A toy crab's claw is a pair of scissors. This is the half that stays still; the other turns on it.
- Pivot: the split end of a 3.82 mm pin is fixed in this jaw. Its barbs need an edge 5.7 mm from the entry face.
- Body: two pins with 3.7 mm shanks and 6 mm heads clamp the jaw to flat pads. From the pivot they lie at 18.4 mm, 97° and 17.6 mm, 77.5°. There is 6 mm between pad and head.
- The moving jaw sweeps 0.25 mm in front, so nothing may stand out.
- One piece must serve the left and right claws, which are mirror images.
- It should read as a claw from across a room, within 46 mm.
- Only handling loads; 400,000 a year.

With hardly any load, look and material use decide. I mould it in ABS, 6 mm thick to fill the space under the pin heads.

The outline is an S: two lobes of 12 mm radius, one each side of the pivot, each with a straight, blunt edge. It is about 43 mm long. Both faces are alike, so the same piece turned over makes the opposite claw.

A solid 6 mm plate would sink and waste plastic. Each lobe is therefore recessed from both faces to a 1.4 mm web inside a 1.5 mm rim, and part of the web is cut away as a window. Material stays round the pivot and round the two pin holes. Each recess is 2.3 mm deep and the plastic shrinks onto the steel that forms it, so straight walls would drag as the jaw leaves the mould. The walls of the recesses and windows therefore have 1° of draft, opening from the middle plane toward each face; that takes only 0.05 mm off the rim.

Those holes are 3.8 mm, an easy slip for the shanks. They repeat on the other lobe, and all four are widened to 4.7 mm at both faces. The pivot hole is a plain 3.8 mm with chamfers, behind which the barbs catch.

The model, in FreeCAD:

```python
"""Fixed jaw."""

import math

import FreeCAD as App
import Part
from FreeCAD import Vector

DRAFT = 1
EDGE = 0.5  # radius of the limbs' edges
LEAD = 0.3  # lead-in chamfer
PLAY = 0.25  # running clearance, on a diameter and at each face
SOCKET = 3.8
LEDGE, RECESS_D = 5, 4.7  # a recessed socket: depth at which the barbs catch, and the room for them
JOURNAL = 4.8
EYELET = JOURNAL + PLAY
THICK = 6  # of legs, links, jaws, forks and frames
WEB = 1.4
LOBE_R, LOBE_AT, CHORD_X = 12, (-0.5, 9.6), -5.2
JAW_RIM = 1.5
JAW_WINDOW_R, JAW_WINDOW_AT = 8.3, (-8, 5.6)
TIP_HOLE, WRIST_HOLE = (18.4, 97), (17.6, 77.5)  # radius and angle from the pivot

O, Z = Vector(0, 0, 0), Vector(0, 0, 1)


def polar(radius, angle, origin=(0, 0)):
    return (origin[0] + radius * math.cos(math.radians(angle)),
            origin[1] + radius * math.sin(math.radians(angle)))


def arc(centre, radius, start, end):
    """An arc from one angle to another, either way round."""
    points = [Vector(*polar(radius, angle, centre), 0) for angle in (start, (start + end) / 2, end)]
    return Part.Arc(*points).toShape()


def turned(*outline):
    """A solid of revolution about z, from (radius, z) corners."""
    points = [Vector(r, 0, z) for r, z in outline]
    return Part.Face(Part.makePolygon(points + points[:1])).revolve(O, Z, 360)


def slope(height, taper=DRAFT):
    """How far a drafted wall leans inward over a height."""
    return height * math.tan(math.radians(taper))


def drafted(profile, height):
    """The profile at its full size on z = 0, narrowing toward z = height."""
    top = profile(slope(height)).translated(Vector(0, 0, height))
    return Part.makeLoft([profile(0), top], True, True)


def drafted_disc(radius, height, centre=(0, 0), taper=DRAFT):
    return Part.makeCone(radius, radius - slope(height, taper), height, Vector(*centre, 0))


def passage(diameter, top, bottom):
    """The room of a straight hole with a lead-in at both ends."""
    r = diameter / 2
    return turned((0, top), (r + LEAD, top), (r, top - LEAD), (r, bottom + LEAD), (r + LEAD, bottom), (0, bottom))


def recessed(top, bottom):
    """The room of a socket that hides the barbs of a pin from either side."""
    r, wide, deep = SOCKET / 2, RECESS_D / 2, THICK - LEDGE
    cone = wide - r
    return turned((0, top), (wide, top), (wide, top - deep + cone), (r, top - deep),
                  (r, bottom + deep), (wide, bottom + deep - cone), (wide, bottom), (0, bottom))


def limb_hole(diameter):
    return passage(diameter, THICK / 2, -THICK / 2)


def lobe(inset=0, taper=DRAFT):
    """Half of a jaw: a disc with one straight, blunt side, drafted from the middle plane to the face."""
    height = THICK / 2
    x = CHORD_X + inset
    points = [Vector(x, -LOBE_R, 0), Vector(2 * LOBE_R, -LOBE_R, 0),
              Vector(2 * LOBE_R, -LOBE_R, height), Vector(x + slope(height, taper), -LOBE_R, height)]
    side = Part.Face(Part.makePolygon(points + points[:1])).extrude(Vector(0, 3 * LOBE_R, 0))
    return drafted_disc(LOBE_R - inset, height, LOBE_AT, taper).common(side)


def outline(inset):
    """Both lobes, with rounded corners at the ends of their straight sides."""
    notch_r = 1
    # centres of the corner arcs, from the centres of the discs that they touch
    rim_x = CHORD_X + JAW_RIM - LOBE_AT[0]
    rim_y = math.sqrt((LOBE_R - JAW_RIM) ** 2 - rim_x ** 2)
    notch_x = CHORD_X - notch_r + LOBE_AT[0]
    notch_y = math.sqrt((LOBE_R + notch_r) ** 2 - notch_x ** 2)
    rim = (LOBE_AT[0] + rim_x, LOBE_AT[1] + rim_y)
    notch = (notch_x - LOBE_AT[0], notch_y - LOBE_AT[1])
    rim_angle = math.degrees(math.atan2(rim_y, rim_x))
    notch_angle = math.degrees(math.atan2(-notch_y, -notch_x))
    x = CHORD_X + inset
    half = [
        arc(LOBE_AT, LOBE_R - inset, notch_angle, rim_angle),
        arc(rim, JAW_RIM - inset, rim_angle, 180),
        Part.LineSegment(Vector(x, rim[1], 0), Vector(x, notch[1], 0)).toShape(),
        arc(notch, notch_r + inset, 0, notch_angle),
    ]
    return Part.Wire(half + [edge.rotated(O, Z, 180) for edge in half])


pivot_hole = SOCKET

holes = [polar(*TIP_HOLE), polar(*WRIST_HOLE)]


def slot(inset):
    """The stand of the two pin holes: centred on the first, with the second at one end."""
    (x0, y0), (x1, y1) = holes
    far = (2 * x0 - x1, 2 * y0 - y1)
    r = SOCKET / 2 + JAW_RIM - inset
    angle = math.degrees(math.atan2(y1 - y0, x1 - x0))
    near_end = arc(holes[1], r, angle - 90, angle + 90)
    far_end = arc(far, r, angle + 90, angle + 270)
    a, b = [Vector(*polar(r, angle + turn, holes[1]), 0) for turn in (-90, 90)]
    c, d = [Vector(*polar(r, angle + turn, far), 0) for turn in (90, 270)]
    return Part.Wire([near_end, Part.LineSegment(b, c).toShape(), far_end, Part.LineSegment(d, a).toShape()])


# the upper half of the limb, with rounded edges
half = drafted(outline, THICK / 2)
half = half.makeFillet(EDGE, [e for e in half.Edges if e.CenterOfMass.z > THICK / 2 - 1e-5])

# what is left round the pivot and round the two pin holes
stands = [drafted_disc(EYELET / 2 + JAW_RIM, THICK / 2), drafted(slot, THICK / 2)]

# with its window
web = Part.makeBox(2 * LOBE_R, 3 * LOBE_R, WEB / 2, Vector(-LOBE_R, -LOBE_R, 0))
web = web.cut(drafted_disc(JAW_WINDOW_R, WEB / 2, JAW_WINDOW_AT, -DRAFT))

# a lobe's recess and window: it opens toward the face, and all that stands in it narrows
room = lobe(JAW_RIM, -DRAFT)
for stand in [lobe().rotated(O, Z, 180)] + stands + [web]:
    room = room.cut(stand)
for turn in (0, 180):
    half = half.cut(room.rotated(O, Z, turn))

part = half.fuse(half.mirror(O, Z)).removeSplitter()

for turn in (0, 180):
    for x, y in holes:
        socket = recessed(THICK / 2, -THICK / 2).translated(Vector(x, y, 0))
        part = part.cut(socket.rotated(O, Z, turn))
part = part.cut(limb_hole(pivot_hole))

result = part.removeSplitter()
Part.show(result)
```
